- Lowest ring in a magnetic fluid seal. It supports the magnet stack, carries a lip seal, and leads nitrogen in above that lip.
- Heights in mm from the cartridge's vessel end, which it may not pass.
- Housing bore: 150 up to 7.2, then a taper to 145 at 10.2. Nitrogen arrives in a groove in the bore from 14.5 to 23.5 and must not escape down the outside.
- Below: a snap ring, 144.3 inside, top face at 5. Vacuum presses the stack onto it with 0.8 kN.
- Above: a pole shoe, 145 across, underside at 22, with blind M6 holes on a 122 circle.
- Inside: a sleeve of 95, and 105 from 18 up. Lip seal 95 x 120 x 10, with 0.3 bar above it.
- Solvent vapour, fine vacuum; must not carry flux. 120 a year.

304 is non-magnetic and stands the vapour bare. The ring is turned from tube, then held on its rim for the lip seal's seat.

The body is 144.9 across, which would overlap the snap ring by only 0.3 a side. A rim of 149.6, 2 thick, gives it 2.65. Under 0.8 kN the rim shears at about 1 MPa.

An O-ring groove at 12 fits between the bore's taper and the nitrogen groove, so gas cannot pass down the outside. Four 3 mm holes at 19 take it inward, above the lip.

The lip seal goes in from below against a shoulder with a bore of 107, which clears the sleeve by 1. Gas pushes it down with 4,222 mm² × 0.03 = 127 N, so a groove for a snap ring holds it.

Blind holes trap air that bleeds into a vacuum. A recess 0.5 deep in the top face, out to 134, vents the shoe's M6 holes.

The part in build123d (millimetres):

```python
"""Purge ring. Drawn at its height in the housing."""

from build123d import *

EDGE = 0.5  # chamfer on plain edges
SLIP = 0.1  # play of the rings that only lie in the housing's bore
BEARING_OD = 145
POLE_GLAND_D = 141.1
POLE_GLAND_W = 3.15
LIP_OD = 120
FOOT_LIP_W = 10
SNAP_T = 2.5
SNAP_DEPTH = 1.15
SNAP_GROOVE_W = 2.7
BORE_D = BEARING_OD
MOUTH_D, SNAP_Z = 150, 2.5
WEB_D = 134
PURGE_BOSS_D, PURGE_BOSS_Z, PURGE_BORE, PURGE_TOP = 132, 0.5, 107, 22
PURGE_RIM_D, PURGE_RIM_T, PURGE_GLAND_Z = MOUTH_D - 0.4, 2, 12
PURGE_Z, PURGE_HOLE, PURGE_HOLES, VENT_H = 19, 3, 4, 0.5
PURGE_RIM_Z = SNAP_Z + SNAP_T
FOOT_SEAT_Z = SNAP_Z + SNAP_GROOVE_W + FOOT_LIP_W
LAND_D = 105
RING_D = BORE_D - SLIP
UP = (Align.CENTER, Align.CENTER, Align.MIN)


def annulus(bore, outside, z=0):
    with BuildSketch(Plane.XY.offset(z)) as ring:
        Circle(outside / 2)
        Circle(bore / 2, mode=Mode.SUBTRACT)
    return ring.sketch


def rims(builder, *places):
    """The circular edges at these (diameter, height) places."""
    return [edge for edge in builder.edges().filter_by(GeomType.CIRCLE) for d, z in places
            if abs(2 * edge.radius - d) < 0.001 and abs(edge.arc_center.Z - z) < 0.001]


def radial(radius, z, count=1, start=0):
    """Places round the axis whose own z points outward."""
    return [Rot(Z=start + i * 360 / count) * Pos(radius, 0, z) * Rot(Y=90) for i in range(count)]


with BuildPart() as ring:
    extrude(annulus(PURGE_BORE, PURGE_BOSS_D, PURGE_BOSS_Z), PURGE_TOP - PURGE_BOSS_Z)
    extrude(annulus(PURGE_BORE, RING_D, PURGE_RIM_Z), PURGE_TOP - PURGE_RIM_Z)
    extrude(annulus(PURGE_BORE, PURGE_RIM_D, PURGE_RIM_Z), PURGE_RIM_T)
    Cylinder(LIP_OD / 2, FOOT_SEAT_Z, align=UP, mode=Mode.SUBTRACT)
    extrude(annulus(LAND_D, LIP_OD + 2 * SNAP_DEPTH, SNAP_Z), SNAP_GROOVE_W, mode=Mode.SUBTRACT)
    extrude(annulus(POLE_GLAND_D, BORE_D, PURGE_GLAND_Z), POLE_GLAND_W / 2, both=True, mode=Mode.SUBTRACT)
    extrude(annulus(LAND_D, WEB_D, PURGE_TOP), -VENT_H, mode=Mode.SUBTRACT)  # vents the shoe's tapped holes
    chamfer(rims(ring, (RING_D, PURGE_TOP), (PURGE_BOSS_D, PURGE_BOSS_Z), (LIP_OD, PURGE_BOSS_Z)), EDGE)
    with Locations(radial(RING_D / 2, PURGE_Z, PURGE_HOLES)):
        Hole(PURGE_HOLE / 2, RING_D - PURGE_BORE)

result = ring.part
```
